Inside a rain sampler's drive housing, two limit switches and the controller need a common mount on the gearbox's rear face.

Datum: the output shaft's axis on that face; X across, to the left as one looks at that face from behind; Y up.

- The face has a 55 mm pilot, 2 mm high. Two M6 screws at (0, -32.5) and (-32.5, 0) are free to clamp the mount. Their cap heads are also the cam's end stops: just past each end of the stroke, a lug on the cam meets one of them, with up to 0.9 kN (28 N m at 32 mm).
- A cam turns with its front face 4.5 mm behind the gearbox's face.
- The motor's flange, below the gearbox, comes to within 1 mm of the face's plane. So does the gearbox's case, round the face.
- The switch blocks are held by M4 screws at (-23.5, -49.6), (-26.3, -58.1), (-48.1, -26.3) and (-55.4, -31.6), put in from behind.
- The controller is 100 × 90 mm, centred at (-10, -119), with M3 fixings 90 × 80 mm apart.
- The housing is dry inside; besides the cam's push on the stops, loads are only the parts' own weight.
- 100 a year.

The mount has to stay behind the gearbox's face and in front of the cam, 4.5 mm in all. A flat plate of 3 mm 5052-H32 leaves 1.5 mm to the cam, and laser cutting gives the whole outline at once.

It measures 113 × 177 mm, reaching from just above the shaft to 3 mm past the controller's lower edge. A 55.3 mm cut-out locates it on the pilot. The plate's top edge lies only 10 mm above the axis, so the cut-out is open at the top.

Two 6.6 mm holes take the clamping screws. The cam pushes on only one head at a time: tightened to about 6 kN, that screw holds 6 × 0.15 = 0.9 kN by friction, just the cam's push, with no margin. Should the head slip, the screw's shank, threaded into the gearbox, takes the rest: even at a friction of 0.1 that is only 0.9 - 0.6 = 0.3 kN, little for an M6. The four switch-block holes are tapped M4 in the plate itself, about four threads, so no nuts are needed in front, where the motor's flange and the gearbox's case are 1 mm away.

Four 4.2 mm holes take clinched M3 standoffs for the controller. The board stands behind the plate, and in front of it is a window of 74 × 64 mm.

CAD program (CadQuery, mm):

```python
"""Board carrier. It lies round the pilot on the reducer's rear face, under the two stop screws, and carries the switches and the controller.

Z = 0 is the plate's rear face, toward the cam; the reducer's face lies at Z = 3.
"""

import math

import cadquery as cq


def polar(radius, angle):
    return radius * math.cos(math.radians(angle)), radius * math.sin(math.radians(angle))


PANEL = 3
CLEAR = {2: 2.4, 3: 3.4, 4: 4.5, 5: 5.5, 6: 6.6, 8: 9, 10: 11}
REDUCER_PILOT = 55
REDUCER_CIRCLE = 65
CAM_LOBE_R = 26.5
ROLLERS_AT = (-108, 216)
STOPS_AT = (270, 180)
STOP_SCREWS = [polar(REDUCER_CIRCLE / 2, angle) for angle in STOPS_AT]
SWITCH_OFFSET = 7
SWITCH_DOWN = 14.4
CAM_AXIS = cq.Vector(SWITCH_OFFSET, CAM_LOBE_R + SWITCH_DOWN, 0)
SWITCH_BLOCK_SCREWS = (-13.5, -22.5)
BOARD_AT = (-10, -119)
BOARD_WIDTH = 100
BOARD_HEIGHT = 90
BOARD_INSET = 5
STANDOFF_D = 4.2
BOARD_HOLES = [
    (BOARD_AT[0] + x * (BOARD_WIDTH / 2 - BOARD_INSET), BOARD_AT[1] + y * (BOARD_HEIGHT / 2 - BOARD_INSET))
    for x in (-1, 1)
    for y in (-1, 1)
]
CARRIER_LEFT, CARRIER_TOP, CARRIER_MARGIN, CARRIER_WINDOW = -70, 10, 3, (74, 64)
SWITCH_BLOCKS = [
    cq.Location(cq.Vector(0, 0, 0), cq.Vector(0, 0, 1), angle + 90) * cq.Location(CAM_AXIS * -1)
    for angle in ROLLERS_AT
]
BLOCK_SCREWS = [
    (block * cq.Location(cq.Vector(0, y, 0))).toTuple()[0][:2]
    for block in SWITCH_BLOCKS
    for y in SWITCH_BLOCK_SCREWS
]

right, bottom = BOARD_AT[0] + BOARD_WIDTH / 2 + CARRIER_MARGIN, BOARD_AT[1] - BOARD_HEIGHT / 2 - CARRIER_MARGIN

window = (
    cq.Workplane("XY")
    .center(*BOARD_AT)
    .rect(*CARRIER_WINDOW)
    .extrude(PANEL)
    .edges("|Z")
    .fillet(8)
)

carrier = (
    cq.Workplane("XY")
    .box(right - CARRIER_LEFT, CARRIER_TOP - bottom, PANEL, centered=False)
    .translate((CARRIER_LEFT, bottom, 0))
    .edges("|Z")
    .fillet(4)
    .cut(window)
    .pushPoints([(0, 0)])
    .circle(REDUCER_PILOT / 2 + 0.15)
    .cutBlind(PANEL)
    .pushPoints(STOP_SCREWS)
    .circle(CLEAR[6] / 2)
    .cutBlind(PANEL)
    .pushPoints(BLOCK_SCREWS)
    .circle(4 / 2)  # M4
    .cutBlind(PANEL)
    .pushPoints(BOARD_HOLES)
    .circle(STANDOFF_D / 2)
    .cutBlind(PANEL)
)

result = carrier
```
